This is the right side member of a 64 kg four-rotor farm drone's frame; 400 are needed a year, for use in rain and fertiliser. Measure forward from the aircraft's centre and up from the beam's mid-height, in mm. Crossbeams 30 wide and 60 high meet its inner face at 296 and -250, each with M6 threads at ±9, ±20, the two at (9, 20) and (-9, -20) ringed by 8 mm dowels. Arm seats on the outer face take M6 screws at (180, 20), (180, -10), (274, 18) and (274, -20), with both signs reversed at the rear, and 25 mm cable ways at ±236. Each seat brings up to 204 N·m. M4 screws hold the payload on top at -30 and 150, battery hangers inside at -94 and -206, ±19, and arm clips outside at (148, -8), (151, 16), (-112, 9) and (-115, -15). M5 screws pass down through the underside into the leg sockets at 263 and -217; a radar lead drops at 296. Power cables run inside, pass out through the open front end, and at the rear leave inward behind the crossbeam.

The beam must resist twist and also serve as a cable duct, so I use a closed box: 6061-T6, 60 × 30 mm with 4 mm walls. If one seat's whole 204 N·m became twist, the full wall would see 204,000 / (2 × 26 × 56 × 4) = 18 MPa. Beside the front 25 mm cable way, 35 of the 60 mm remain, so about 30 MPa. At the rear, two 10.5 mm driver holes at -241 lie beside the cable way and leave only 16 mm: 17.5 × 60 / 16 = 66 MPa. That is an average, and the holes' edges see more; 6061-T6 yields in shear at about 160 MPa.

It is sawn from stock, drilled in a jig and anodised. Each M6 screw clamps one wall only, so tightening can't crush the box; a 10.5 mm hole opposite, or the open rear end, lets the head and driver in. The leg screws get 9 mm holes above in the same way. The 4 mm wall holds more than five M4 threads, which saves nuts inside.

The rear end is cut at 45 degrees. Its inner wall stops flush with the crossbeam's back face, and the open mouth turns the cables inward. The bare cut would leave a sharp 45-degree edge on the inner wall, about 5 mm from the power cables that bend round it, and vibration could chafe them through. At the front end the cables bend just as closely round the inner wall's edge, which the saw leaves square. So both edges are filed round to 1 mm before the beam is anodised. The 4 mm backing plates under the crossbeam screws' heads, inside the same wall, come within 1 mm of these cables. I ask their designer to round the plates' end edges to 1 mm too, on the side that faces the cables.

The model, in CadQuery:

```python
"""Right beam."""

import math
import cadquery as cq


def cos(a): return math.cos(math.radians(a))


def tan(a): return math.tan(math.radians(a))


MOTOR_X, MOTOR_Y, ARM_Z = 770, 638, 490
ARM_HEADING = 35  # off the x axis
ARM_L = 705  # fold pin to rotor shaft
CORNERS = {"front right": (1, 1), "front left": (-1, 1), "rear left": (-1, -1), "rear right": (1, -1)}
SIDES = (1, -1)
BEAM_W, BEAM_H, BEAM_WALL = 30, 60, 4
CROSS_Y = {1: 296, -1: -250}  # front and rear crossbeam
CROSS_FRONT = CROSS_Y[1] + BEAM_W / 2
BEAM_FRONT, BEAM_REAR = CROSS_FRONT + 5, CROSS_Y[-1] - BEAM_W  # the rear end is mitred to let the cables out
CABLE_EDGE_R = 1  # at both ends of the inner wall, where the power cables bend round it
PORT_Y = 9
PORT_Z = 20
PORTS = [(sy * PORT_Y, sz * PORT_Z) for sy, sz in CORNERS.values()]
DOWEL_D = 8
WINDOW_Y, WINDOW_D = 236, 25  # cable way from each seat into its beam
PAYLOAD_Y, PAYLOAD_PITCH = 60, 180  # a tank or crate rests on the beams, held by four M4 screws
HINGE_ROLL = 9  # lifts the front arms and lowers the rear ones as they fold
PIVOT = (0, -31, 0)
SEAT_SLANT = math.degrees(math.atan(tan(ARM_HEADING) * cos(HINGE_ROLL)))
FOLD = 90 + SEAT_SLANT  # the arm then lies along the beam
SEAT_SCREWS = [(180, 20), (180, -10), (274, 18), (274, -20)]  # y, and z from the beam's middle, at the front right
CLIP_Y = {1: 142, -1: -107}  # the front clips hang down, the rear ones stand up
CLIP_RISE = {1: 54, -1: 48}  # from the beam's middle to the tube
CLIP_SCREWS = (8, -16)
SOCKET_SCREW = 33
LEAD_WAY_D = 8  # passes a signal lead with its plug; the radar's runs down inside a leg
HANGER_Y = (-94, -206)
HANGER_SCREW_Z = 19
CLEAR = {3: 3.4, 4: 4.5, 5: 5.5, 6: 6.6, 8: 9}


def point(place, *p):
    return cq.Vector(*(place * cq.Location(p)).toTuple()[0])


def arm_place(sy):
    return cq.Location((MOTOR_X, sy * MOTOR_Y, ARM_Z), (0, 0, 1), sy * ARM_HEADING)


def hinge_place(sy):
    return arm_place(sy) * cq.Location((-ARM_L, 0, 0), (1, 0, 0), (0 if sy == 1 else 180) - HINGE_ROLL)


def clip_place(end):
    """On the folded arm of the other end: x outward, y away from the beam, z along the tube."""
    folded = hinge_place(-end) * cq.Location(PIVOT, (0, 0, 1), -FOLD) * cq.Location((0, -PIVOT[1], 0))
    start = point(folded, 0, 0, 0)
    along = point(folded, 1, 0, 0) - start
    at = start + along * ((CLIP_Y[end] - start.y) / along.y)
    return cq.Location(cq.Plane(at, (1, 0, 0), along))


def clip_screws(end):
    """y, and z from the beam's middle."""
    screws = [point(clip_place(end), 0, y - CLIP_RISE[end], 0) for y in CLIP_SCREWS]
    return [(p.y, p.z - ARM_Z) for p in screws]


def outer(points, d):
    """Holes through the outer wall, at (y, z)."""
    return cq.Workplane("YZ", origin=(BEAM_W / 2, 0, 0)).pushPoints(points).circle(d / 2).extrude(-(BEAM_WALL + 1))


def inner(points, d):
    """Holes through the inner wall, at (y, z)."""
    return cq.Workplane("YZ", origin=(-BEAM_W / 2, 0, 0)).pushPoints(points).circle(d / 2).extrude(BEAM_WALL + 1)


def flange(ys, up, d):
    """Holes through the top or bottom wall, on the beam's midline."""
    return (
        cq.Workplane("XY", origin=(0, 0, up * BEAM_H / 2))
        .pushPoints([(0, y) for y in ys])
        .circle(d / 2)
        .extrude(-up * (BEAM_WALL + 1))
    )


def beam_bore():
    """The bore; it laps round both ends of the inner wall, whose edges are rounded for the cables."""
    w, out = BEAM_W / 2 - BEAM_WALL, BEAM_W
    return (
        cq.Workplane("XY", origin=(0, 0, BEAM_WALL - BEAM_H / 2))
        .polyline([(-w, BEAM_FRONT), (-w, BEAM_REAR + w), (-out, BEAM_REAR + out), (-out, BEAM_REAR - out),
                   (w, BEAM_REAR - out), (w, BEAM_FRONT + out), (-out, BEAM_FRONT + out), (-out, BEAM_FRONT)])
        .close()
        .extrude(BEAM_H - 2 * BEAM_WALL)
        .edges("|Z")
        .filter(lambda e: abs(e.Center().x + w) < 0.01)
        .fillet(CABLE_EDGE_R)
    )


mitre = (
    cq.Workplane("XY", origin=(0, 0, -BEAM_H))
    .polyline([(-BEAM_W, BEAM_REAR + BEAM_W), (-BEAM_W, BEAM_REAR - BEAM_W), (BEAM_W, BEAM_REAR - BEAM_W)])
    .close()
    .extrude(2 * BEAM_H)
)

beam = (
    cq.Workplane("XZ", origin=(0, BEAM_FRONT, 0))
    .rect(BEAM_W, BEAM_H)
    .extrude(BEAM_FRONT - BEAM_REAR + BEAM_W)
    .edges("|Y")
    .fillet(1)
    .cut(mitre)
    .cut(beam_bore())
)

beam = (
    beam
    .cut(inner([(y, up * HANGER_SCREW_Z) for y in HANGER_Y for up in SIDES], 4))
    .cut(flange([PAYLOAD_Y + s * PAYLOAD_PITCH / 2 for s in SIDES], 1, 4))
    .cut(flange([CROSS_Y[1]], -1, LEAD_WAY_D))
)

for end in SIDES:
    # each screw draws one wall against the crossbeam, and passes whole through the other
    ports = [(CROSS_Y[end] + y, z) for y, z in PORTS]
    seats = [(end * y, end * z) for y, z in SEAT_SCREWS]
    socket_y = CROSS_Y[end] - end * SOCKET_SCREW
    beam = (
        beam
        .cut(inner(ports[::2], DOWEL_D))
        .cut(inner(ports[1::2], CLEAR[6]))
        .cut(outer(ports, 10.5))
        .cut(outer(seats, CLEAR[6]))
        .cut(inner([(y, z) for y, z in seats if y > CROSS_Y[-1]], 10.5))
        .cut(outer([(end * WINDOW_Y, 0)], WINDOW_D))
        .cut(outer(clip_screws(end), 4))
        .cut(flange([socket_y], -1, CLEAR[5]))
        .cut(flange([socket_y], 1, 9))
    )

result = beam
```
